The tilting housing of a welding positioner must be closed below and behind against spatter, by a cover that a fitter can remove; 300 a year. Measure from where the tilt axis (x) crosses the spindle axis (z). Two end plates, x ±215 to ±225, have rear edges at y 173.5 and lower edges at z −100.5, with a 2 mm radius at the corner between them. Their M4 threads lie at x ±220: behind at z 77 and −60, below at y −150 and 120. A top cover, reaching z 88, adds M4 nuts behind at x ±175, z 77. A front cover closes the housing at y −173.5. The spindle's open tail, 53 mm across, turns and ends at z −102. A welding stud in a grommet for a 25 mm hole passes down at x −123, y 0. A motor 104 mm across lies along y 118.5, z −46.5, from x −178 to 22, and needs air.

One sheet with one bend closes both sides, so no seam faces the floor at the rear edge. It is 1.5 mm DC01, laser-cut, 450 mm wide and 190 mm high behind. The motor leaves little choice of thickness or shape: the sheet clears it by 2 mm below and 3 mm behind, so there is no room for inward stiffening ribs.

The ten screw holes are 5.5 mm for M4, which gives 0.75 mm of play each way against a welded housing. A 59 mm hole leaves 3 mm round the turning tail, and lets whatever drops into the spindle fall out. The stud's grommet gets its 25 mm hole.

Twelve slots, 60 by 4 mm, sit under the motor between x −169 and −11, with their middles at y 118.5. They can't sit behind it: when the table stands upright that wall faces up, and grains just under 4 mm across would fall through plain slots onto the motor. Louvres pressed outward there would stop what falls straight down, but a grain that lands on the sloping back of one would roll into the mouth of the next. The underside faces down when the table is level and backward when it is upright, so spatter doesn't fall in, and the slots stay plain laser cuts. With the table level, warm air leaves above by the 3 mm gap round the spindle in the top cover, about 14 cm². Fine dust can still drift in; I accept that for the cooling.

The model, in OpenSCAD:

```openscad
// Rear cover.

$fn = 96;

COVER_HOLE = 5.5;  // for M4, with room for the welded frames behind
CRADLE_X = 225;
CRADLE_Y = 175;
CRADLE_TOP = 88;
CRADLE_BOTTOM = -102;
SKIN_T = 1.5;
BEND_R = 1.5;
END_T = 10;
END_Y = CRADLE_Y - SKIN_T;
EDGE_X = CRADLE_X - END_T / 2;
REAR_SCREWS_Z = [77, -60];
UNDER_SCREWS_Y = [-150, 120];
LIP_SCREW_X = 175;
// slots under the motor, where no spatter falls in
VENTS = 12;
VENT_PITCH = 14;
VENT_L = 60;
VENT_W = 4;
VENT_X = -90;
VENT_Y = 118.5;
SPINDLE_TAIL = 53;
BRUSH_X = -101;
STUD_AT = [-22, 0];
STUD_GROMMET = [25, 19];
eps = 0.01;

function arc(centre, r, from, to, steps = 24) =
    [for (i = [0:steps]) let (a = from + (to - from) * i / steps) centre + r * [cos(a), sin(a)]];

// The section of the bent sheet, y across and z up.
module bent() {
    centre = [END_Y - BEND_R, CRADLE_BOTTOM + SKIN_T + BEND_R];
    polygon(concat(
        [[-END_Y, CRADLE_BOTTOM]],
        arc(centre, BEND_R + SKIN_T, -90, 0),
        [[CRADLE_Y, CRADLE_TOP], [END_Y, CRADLE_TOP]],
        arc(centre, BEND_R, 0, -90),
        [[-END_Y, CRADLE_BOTTOM + SKIN_T]]
    ));
}

module slot(length, width) {
    hull()
        for (y = [-1, 1] * (length - width) / 2)
            translate([0, y]) circle(d = width);
}

REAR_SCREWS = concat(
    [for (x = [-EDGE_X, EDGE_X], z = REAR_SCREWS_Z) [x, z]],
    [for (x = [-LIP_SCREW_X, LIP_SCREW_X]) [x, REAR_SCREWS_Z[0]]]
);
UNDER_SCREWS = [for (x = [-EDGE_X, EDGE_X], y = UNDER_SCREWS_Y) [x, y]];
UNDER_VENTS = [for (k = [0:VENTS - 1]) [VENT_X + VENT_PITCH * (k - (VENTS - 1) / 2), VENT_Y]];

module rear_holes() {
    for (p = REAR_SCREWS)
        translate(p) circle(d = COVER_HOLE);
}

module under_holes() {
    for (p = UNDER_SCREWS)
        translate(p) circle(d = COVER_HOLE);
    for (p = UNDER_VENTS)
        translate(p) slot(VENT_L, VENT_W);
    circle(r = SPINDLE_TAIL / 2 + 3);  // what falls into the spindle falls through
    translate([BRUSH_X + STUD_AT[0], 0]) circle(d = STUD_GROMMET[0]);
}

module cover() {
    difference() {
        rotate([90, 0, 90])
            linear_extrude(height = 2 * CRADLE_X, center = true) bent();
        translate([0, CRADLE_Y + eps, 0])
            rotate([90, 0, 0])
                linear_extrude(height = SKIN_T + 2 * eps) rear_holes();
        translate([0, 0, CRADLE_BOTTOM - eps])
            linear_extrude(height = SKIN_T + 2 * eps) under_holes();
    }
}

cover();
```
